- Carries the moving electrode of a vacuum capacitor, and closes the lower end of a bellows with air inside and vacuum outside.
- Datum: the tips of the fixed electrode at full mesh, z = 0. This part stays 1.5 mm above them and lifts by 16.5 mm.
- Its electrode hangs below: a 0.5 mm copper strip, upper edge at z = 2.8. Its 29 half turns, anticlockwise from above, start at 11 mm radius and grow by 1.23 mm each, about centres alternating between (-0.615, 0.5) and (0.615, -0.5), with 1 mm straights between and at both ends.
- Bellows cuff: 48 mm bore, from z = 5.0 to 8.0, brazed.
- Pull rod: 23.98 mm, foot at z = 5.0, brazed and centred here.
- At full lift a fixed guide of 29 mm comes down to z = 9.2, measured on the moving part.
- The ceramic round it has a 103 mm bore.
- Load: 390 N down, held by the rod. Current: 70 A rms at 13.56 MHz.
- 300 a year.

This plate joins three brazed parts, so it is turned from oxygen-free copper with both upper seats cut in one chucking. That keeps bellows and rod on one axis.

The disc is 96 mm across and 3.5 mm thick, from z = 1.5 to 5.0. Its underside has a milled 60° vee, 1.73 mm deep, which wedges the strip 1.3 mm deep without play.

A boss of 47.94 mm rises 3 mm into the bellows' cuff, with 0.06 mm for braze. Its 24 mm bore takes the rod's foot. The boss ends 1.2 mm below the guide at full lift.

The boss also stiffens the plate where the load turns into the rod. If all 390 N acted at the cuff, 12 mm outside the rod, the section of 4.8 mm above the vee would see 6 × 390 × 12 / (75 × 4.8²) = 16 MPa, which annealed copper bears.

Both rims are rounded to 1 mm against high field.

CAD program (FreeCAD, mm):

```python
"""Moving plate. Here z = 0 is its underside, which is z = 1.5 in the brief."""

from math import radians, tan
import FreeCAD as App
import Part
from FreeCAD import Vector

BRAZE = 0.06
EDGE = 0.5
STRIP_T = 0.5
GAP = 0.75
FIRST_R = 11
HALF_TURNS = 29
STRAIGHT = 1
POLISH = 0.01  # electropolishing takes this off each face of the strip, and leaves the gap at size
PLATE_D = 96
MOVING_T = 3.5
PLATE_R = 1
VEE, STRIP_SUNK = 60, 1.3  # the strip is wedged between both flanks of a vee, without play, and braze fills the rest
STEP, VEE_SLOPE = STRIP_T - 2 * POLISH + GAP, tan(radians(VEE / 2))
VEE_DEPTH = STRIP_SUNK + STRIP_T / 2 / VEE_SLOPE
BELLOWS_BORE = 48
CUFF_H = 3  # each end is a plain cuff, brazed over a spigot of this height
ROD_D = 24
UP = Vector(0, 0, 1)


def disc(d, z0, z1):
    """A round step or bore on the axis of the piece being built."""
    return Part.makeCylinder(d / 2, z1 - z0, Vector(0, 0, z0))


def rims(piece, *places):
    """The circular edges at these (diameter, height)."""
    return [e for e in piece.Edges if isinstance(e.Curve, Part.Circle)
            and any(abs(2 * e.Curve.Radius - d) < 0.01 and abs(e.Curve.Center.z - z) < 0.01 for d, z in places)]


def half_turns(first_r):
    """Start, centre and end of each half turn of a two-centre spiral, anticlockwise and outward."""
    for k in range(HALF_TURNS):
        side, r = (-1) ** k, first_r + k * STEP
        yield [Vector(side * (x - STEP / 2), side * STRAIGHT / 2, 0) for x in (r, 0, -r)]


def section(at, *points):
    """A face across the groove, from its (x, z) points about this place."""
    corners = [at + Vector(x, 0, z) for x, z in points]
    return Part.Face(Part.makePolygon(corners + corners[:1]))


def spiral_vee(way):
    """The groove that seats a spiral, its root above (1) or below (-1) the plate's face."""
    half, root = VEE_DEPTH * VEE_SLOPE, (0, way * VEE_DEPTH)
    vee = (-half, 0), root, (half, 0)
    arcs = list(half_turns(FIRST_R))
    tail = Vector(0, 2 * STRAIGHT, 0)

    pieces = [section(start, *vee).revolve(centre, UP, 180) for start, centre, _ in arcs]
    for before, after in zip(arcs, arcs[1:]):
        pieces.append(section(before[2], *vee).extrude(after[0] - before[2]))
    for end in (arcs[0][0] - tail, arcs[-1][2] - tail):
        pieces.append(section(end, *vee).extrude(tail))
        pieces.append(section(end, (-half, 0), root, (0, 0)).revolve(end, UP, 180))
    return pieces[0].multiFuse(pieces[1:])


top = MOVING_T + CUFF_H
plate = disc(PLATE_D, 0, MOVING_T).fuse(disc(BELLOWS_BORE - BRAZE, MOVING_T, top)).removeSplitter()
plate = plate.cut(disc(ROD_D, MOVING_T, top))
plate = plate.makeFillet(PLATE_R, rims(plate, (PLATE_D, 0), (PLATE_D, MOVING_T)))
plate = plate.makeChamfer(EDGE, rims(plate, (BELLOWS_BORE - BRAZE, top)))

result = plate.cut(spiral_vee(1))
Part.show(result)
```
